A vise screw drives this nut, which pulls the movable jaw forward and down. Datum: screw axis and the nut's rear face.

- Screw: Tr26 × 5 left-hand, 48 kN thrust. Jaws closed, it ends 51 mm inside the nut. Fully open, its thread starts 11 mm inside and runs right through.
- Bed: gap 54 wide between rails. Their undersides, 15 above the axis, have lips 9 wide each side to pull against. The channel is 86 wide, its floor 27 below the axis.
- Jaw: a hardened half-ball, flat 19 mm across, centred 53 ahead and 51 up, its flat at 45 degrees. It returns 44 kN rearward and 36 kN upward. The jaw's cavity is 47 wide, its roof 69 above the axis; its lip comes back to 45 ahead at height 38, and its tongue down to height 27.

Room ahead of the rear face: 161. Fifty clampings a day. 3,000 a year.

The upward pull and the rearward push on the hook tip the nut, so the reaction under the rails centres about 115 mm from the rear face. I make the nut 160 mm long to keep that well inside its shoulders.

Hook and long body in one piece suit a sand casting. Ductile iron GJS-600 takes the bending: about 160 N/mm² nominal at the neck, which is 43 mm thick and 42 wide. The neck stays behind the jaw's lip and flares into the top with a 19 mm radius, because this load repeats every clamping.

The upper part is 53.9 wide, 0.1 mm free in the gap. The shoulders sit 14.9 above the axis. Only the first 50 mm is threaded, as the screw reaches only 1 mm further when closed; beyond that the bore is 28 mm. Fully open, 39 mm of thread still engages, at about 33 N/mm² on the flanks.

The part in build123d (millimetres):

```python
"""Nut."""

from functools import cache
from math import radians, tan
from build123d import *

BACK = 150
RAIL_H = 76
GAP = 54
LIP_H = 56
BOSS_END = -171
AXIS_H = 41
BEARING_SEAT_X = -191
WALL_DRAFT = 1
DRAFT = 2
CAST_R = 3
PLATE_T = 18
FIXED_L = 52
JAW_L = 126
OPENING = 160
WAY_PLAY = 0.1
SEGMENT_X = 106
SEGMENT_H = 16
FIXED_X = BACK - FIXED_L
JAW_X = FIXED_X - 2 * PLATE_T - JAW_L
THREAD_D, LEAD, THREAD_DEPTH, CREST_PLAY, ROOT_W, FLANK = 26, 5, 2.75, 0.25, 1.8, 15
THREAD_START = 20
NUT_L, NUT_THREAD_L, NUT_BORE, NUT_W, NUT_KEEL_W = 160, 50, 28, 76, 28
NUT_KEEL, NUT_WAIST, NUT_TOP = -22, 3, 24  # from the screw's axis
HOOK_W, HOOK_NECK, HOOK_NOSE, HOOK_H, HOOK_R = 42, 41, 63, 66, 8
HOOK_FOOT, HOOK_FOOT_R = 50, 19  # the neck flares into the nut's top
NUT_X = BOSS_END + OPENING
NUT_SHOULDER = LIP_H - AXIS_H - WAY_PLAY
WEDGE_X, WEDGE_Z = JAW_X + SEGMENT_X - NUT_X, RAIL_H + SEGMENT_H - AXIS_H
BEARING_H = 11
SCREW_X = BEARING_SEAT_X + BEARING_H
HANDLE_TURN = 20
NUT_PHASE = (SCREW_X + THREAD_START - NUT_X + LEAD / 2 + LEAD * HANDLE_TURN / 360) % LEAD  # where the nut's groove takes the screw's ridge


def level(shape, z):
    return shape.edges().filter_by(lambda e: abs(e.bounding_box().min.Z - z) + abs(e.bounding_box().max.Z - z) < 0.01)


def slope(angle):
    return tan(radians(angle))


def turned(outline, axis=Axis.Z):
    """A solid of revolution from (radius, place along the axis) corners."""
    with BuildPart() as solid:
        with BuildSketch(Plane.XZ):
            Polygon(*[p if axis == Axis.Z else p[::-1] for p in outline], align=None)
        revolve(axis=axis)
    return solid.part


def drafted(plan, height, radius=0, angle=DRAFT):
    """A cast pad that narrows upward, with a rounded top edge."""
    pads = []
    for face in plan.faces():
        with BuildPart() as pad:
            extrude(face, height, dir=(0, 0, 1))
            draft(pad.faces().filter_by(Axis.Z, reverse=True), Plane.XY, angle)
            if radius:
                fillet(level(pad, height), radius)
        pads.append(pad.part)
    return Part() + pads


def thread_grooves(root_r, way, start, turns):
    """The turns of a left-hand trapezoidal groove along X, which opens outward (way 1) or inward (-1)."""
    depth = THREAD_DEPTH + 0.3
    mouth = ROOT_W / 2 + depth * slope(FLANK)
    with BuildPart() as groove:
        with BuildLine():
            Helix(LEAD, LEAD, root_r, lefthand=True)
        with BuildSketch(Plane.XZ):
            Polygon((root_r, -ROOT_W / 2), (root_r + way * depth, -mouth), (root_r + way * depth, mouth), (root_r, ROOT_W / 2), align=None)
        sweep(is_frenet=True)
    return [Plane.YZ.offset(start + LEAD * k) * groove.part for k in range(turns)]


def rounded_plan(front, back, width, front_r, back_r, grow=0):
    with BuildSketch() as plan:
        with Locations(((front + back) / 2, 0)):
            Rectangle(back - front + 2 * grow, width + 2 * grow)
        fillet(plan.vertices().group_by(Axis.X)[0], front_r + grow)
        fillet(plan.vertices().group_by(Axis.X)[-1], back_r + grow)
    return plan.sketch


def nut_casting(stock=0):
    """The nut without its bore and wedge; stock lies on its rear face, shoulders and guide flanks."""
    guide, lean = (GAP - WAY_PLAY) / 2 + stock, 2 * stock * slope(DRAFT)
    half = [(NUT_KEEL_W / 2, NUT_KEEL), (NUT_W / 2, NUT_WAIST), (NUT_W / 2 - 0.5, NUT_SHOULDER + stock), (guide + lean, NUT_SHOULDER + stock), (guide, NUT_TOP)]
    with BuildPart() as nut:
        with BuildSketch(Plane.YZ.offset(-25)) as section:
            Polygon(*half, *[(-y, z) for y, z in half[::-1]], align=None)
            fillet(section.vertices().group_by(Axis.Y)[0], 10)
            if stock:
                fillet(section.vertices().group_by(Axis.Y)[-2].sort_by(Axis.X)[1:3], stock)
        extrude(amount=NUT_L + 25)
        with Locations((0, 0, NUT_TOP)):
            add(drafted(rounded_plan(-16, HOOK_NOSE + 2, HOOK_W, 8, 8), HOOK_H - NUT_TOP, 2 * CAST_R))
        fillet(level(nut, NUT_TOP).filter_by(lambda e: abs(e.center().Y) < HOOK_W / 2 + 1 and -18 < e.center().X < NUT_L - 1), CAST_R)
        # The front end leans from the parting; the rear does so only while it carries stock
        rear = [(-stock + abs(z - NUT_WAIST) * slope(WALL_DRAFT) * bool(stock), z) for z in (HOOK_H, NUT_WAIST, NUT_KEEL)]
        with BuildSketch(Plane.XZ):
            Polygon(*rear, *[(NUT_L - abs(z - NUT_WAIST) * slope(DRAFT), z) for z in (NUT_KEEL, NUT_WAIST, HOOK_H)], align=None)
        extrude(amount=NUT_W, both=True, mode=Mode.INTERSECT)
    return nut.part


def hook_throat():
    """The corners of the cut under the hook's nose: along the 45 degree face, down the neck, out along the nut's top."""
    ramp = WEDGE_X - WEDGE_Z
    return [(HOOK_H + ramp, HOOK_H), (HOOK_NECK, HOOK_NECK - ramp), (HOOK_FOOT, NUT_TOP), (HOOK_H + ramp + 10, NUT_TOP)]


@cache
def make_nut():
    with BuildPart() as nut:
        add(nut_casting())
        with BuildSketch(Plane.XZ) as throat:
            Polygon(*hook_throat(), align=None)
            fillet(throat.vertices().sort_by(Axis.X)[1], HOOK_FOOT_R)
            fillet(throat.vertices().sort_by(Axis.X)[0], HOOK_R)
        extrude(amount=HOOK_W, both=True, mode=Mode.SUBTRACT)
        root = THREAD_D / 2 + CREST_PLAY
        crest = root - THREAD_DEPTH
        add(turned([(0, 0), (root + 0.5, 0), (crest, root + 0.5 - crest), (crest, NUT_THREAD_L), (NUT_BORE / 2, NUT_THREAD_L), (NUT_BORE / 2, NUT_L), (0, NUT_L)], Axis.X), mode=Mode.SUBTRACT)
        for groove in thread_grooves(root, -1, NUT_PHASE - 2 * LEAD, NUT_THREAD_L // LEAD + 3):
            add(groove, mode=Mode.SUBTRACT, clean=False)
    return nut.part


result = make_nut()
```
